Air enters a centrifugal fan through a 340 mm opening in its plastic casing. This part leads the air from there into the turning impeller. Datum: the casing's inner face, on the fan's axis; depths run inward.

- Four M8 screws on a 476 mm circle, at 90 degrees, pass through the casing wall.
- The impeller's eye is a collar of 272 mm bore, whose mouth is 45 mm deep.
- The part must reach into that collar without touching. Allow 5 mm all round for the casing's movement and heat growth.
- The impeller's front plate lies 66 mm deep outside the collar.
- Smooth entry for the air, with no sharp edge.
- 2,800 rpm vibration; damp air with spray.
- Quantity: 25 a year.

Air that leaks back between casing and impeller is lost, so the throat should overlap the eye. A 256 mm bore with a 2 mm wall is 260 mm outside, which leaves 6 mm all round in the 272 mm collar. The throat is 56 mm long and enters the collar by 11 mm.

The mouth turns from flange to throat with an 18 mm radius on the air side, in place of a sharp edge. The flange lies inside the casing and is 500 mm across, so four 8.5 mm holes on the 476 mm circle keep almost 8 mm of metal to the rim. It also stiffens the plastic round its large opening.

The shape is a plain body of revolution. Spinning it from 2 mm 5052 sheet needs only a simple former, which 25 a year can bear. The holes are drilled afterwards. The aluminium stays bare, so it needs inspecting for corrosion by the spray.

The model, in FreeCAD:

```python
"""Inlet ring."""

import math
import FreeCAD as App
import Part
from FreeCAD import Vector

Z = Vector(0, 0, 1)
RIM_BOLT = 8.5
INLET_BOLT_R = 238
INLET_FLANGE_D = 500
INLET_T = 2
THROAT_D, BELL_R, THROAT_L = 256, 16, 56


def polar(r, angle):
    return Vector(r * math.cos(math.radians(angle)), r * math.sin(math.radians(angle)), 0)


INLET_BOLTS = [polar(INLET_BOLT_R, a) for a in range(0, 360, 90)]


def flared(throat, wall, bend, length, flange):
    """A spun ring: a flange on z = 0 to wall, which turns up into a throat of that bore and length."""
    r = throat / 2
    outer = bend + wall
    cx, cz = r + outer, outer  # the common centre of both bends
    k = math.sqrt(0.5)

    p1 = Vector(cx, 0, 0)
    p2 = Vector(flange / 2, 0, 0)
    p3 = Vector(flange / 2, 0, wall)
    p4 = Vector(cx, 0, wall)
    p5 = Vector(r + wall, 0, cz)
    p6 = Vector(r + wall, 0, length)
    p7 = Vector(r, 0, length)
    p8 = Vector(r, 0, cz)
    section = Part.Wire([
        Part.makePolygon([p1, p2, p3, p4]).Edges[0],
        Part.LineSegment(p2, p3).toShape(),
        Part.LineSegment(p3, p4).toShape(),
        Part.Arc(p4, Vector(cx - bend * k, 0, cz - bend * k), p5).toShape(),
        Part.LineSegment(p5, p6).toShape(),
        Part.LineSegment(p6, p7).toShape(),
        Part.LineSegment(p7, p8).toShape(),
        Part.Arc(p8, Vector(cx - outer * k, 0, cz - outer * k), p1).toShape(),
    ])
    return Part.Face(section).revolve(Vector(0, 0, 0), Z, 360)


ring = flared(THROAT_D, INLET_T, BELL_R, THROAT_L, INLET_FLANGE_D)
for point in INLET_BOLTS:
    ring = ring.cut(Part.makeCylinder(RIM_BOLT / 2, 2 * INLET_T, point, Z))

result = ring
Part.show(result)
```
